Used tips are pulled off by a plate with an opening: the tip comes down through it, moves 16 mm to the left, and is held back while the rod rises. Design that plate; we need thirty a year. The datum is the point where the tip comes down; x right, y back.

The tip's rim is 7.6 mm across. Just above it, the adapter that carries the tip has a collar 6 mm across, and this is what stands in the opening after the sideways move. Pulling off takes about 36 N upward.

The plate is fixed under an 8 mm aluminium block that covers x -30 to 14 and y -11 to 37. The block has M3 threads at (-24, 13) and (8, 13), and an opening of its own along the same path: a 10 mm round end where the tip comes down, and a slot 8 mm wide. The post that carries the block begins at y 25, level with the plate. The rims scrape the same edge thousands of times, wet with media.

The opening is a keyhole. Its round end is 10 mm, so the 7.6 rim drops through with 1.2 to spare all round. The slot runs 16 mm to the left and is 6.7 wide: the 6 mm collar passes with 0.35 a side, and the rim catches by 0.45 a side. There is little to give away either way, so the sideways move must be taught with care.

Wet rims wear the edge, so the plate is 304 stainless, 3 mm thick, laser-cut and tumbled. It needs no bends. The 36 N presses it up against the block, and only 0.65 mm of it overhangs the block's own slot, so bending hardly matters.

It follows the block's outline at the front and sides and stops at y 24.5, half a millimetre short of the post. Two 3.4 holes take the M3 screws from below, so a worn plate is changed in a minute.

The model, in build123d:

```python
"""Stripper fork. The origin is on its underside, 25 mm behind the point where the tip comes down; z is up."""

from build123d import *

UP, DOWN, LEFT, RIGHT, FRONT, BACK = (Vector(v) for v in ((0, 0, 1), (0, 0, -1), (-1, 0, 0), (1, 0, 0), (0, -1, 0), (0, 1, 0)))
HANGING = (Align.CENTER, Align.CENTER, Align.MAX)


def lift(spots, z):
    return [(x, y, z) for x, y in spots]


CLEAR = {2: 2.4, 3: 3.4, 4: 4.5, 5: 5.5, 6: 6.6}
POST_W = 30
POST_T = 3
STRIPPER_X = (-POST_W, 14)
STRIPPER_Y = (-36, 12)
FORK_SCREWS = [(-24, -12), (8, -12)]
KEYHOLE_X = (-16, 0)
KEYHOLE_Y = -25
KEYHOLE_D = 10
FORK_SLOT = 6.7


def seats(mouths, way, datum=(0, 0, 0)):
    """A location at each point, with its z toward way."""
    return [Location(Plane(origin=Vector(datum) + Vector(mouth), z_dir=way)) for mouth in mouths]


def slab(x, y, z, mode=Mode.ADD):
    """A box between three pairs of limits."""
    with Locations((min(x), min(y), min(z))):
        Box(*(abs(b - a) for a, b in (x, y, z)), align=Align.MIN, mode=mode)


def hole(mouths, way, d, depth, lead_in=0):
    """Holes in a face that looks toward way."""
    with Locations(*seats(mouths, way)):
        Cylinder(d / 2, depth, align=HANGING, mode=Mode.SUBTRACT)
        if lead_in:
            Cone(d / 2, d / 2 + lead_in, lead_in, align=HANGING, mode=Mode.SUBTRACT)


def along_z(section, span, mode=Mode.ADD):
    extrude(Plane.XY.offset(span[0]) * section, span[1] - span[0], dir=UP, mode=mode)


def slots(middles, travel, width, angle=0):
    with BuildSketch() as sketch:
        with Locations(*middles):
            SlotCenterToCenter(travel, width, rotation=angle)
    return sketch.sketch


def keyhole(slot, depth):
    """The tip goes down through the round end, slides into the slot and is pulled off as the rod rises."""
    hole([(KEYHOLE_X[1], KEYHOLE_Y, 0)], DOWN, KEYHOLE_D, depth)
    along_z(slots([(sum(KEYHOLE_X) / 2, KEYHOLE_Y)], KEYHOLE_X[1] - KEYHOLE_X[0], slot), (0, depth), Mode.SUBTRACT)


with BuildPart() as fork:
    slab(STRIPPER_X, (STRIPPER_Y[0], -0.5), (0, POST_T))
    keyhole(FORK_SLOT, POST_T)
    hole(lift(FORK_SCREWS, 0), DOWN, CLEAR[3], POST_T)

result = fork.part
```
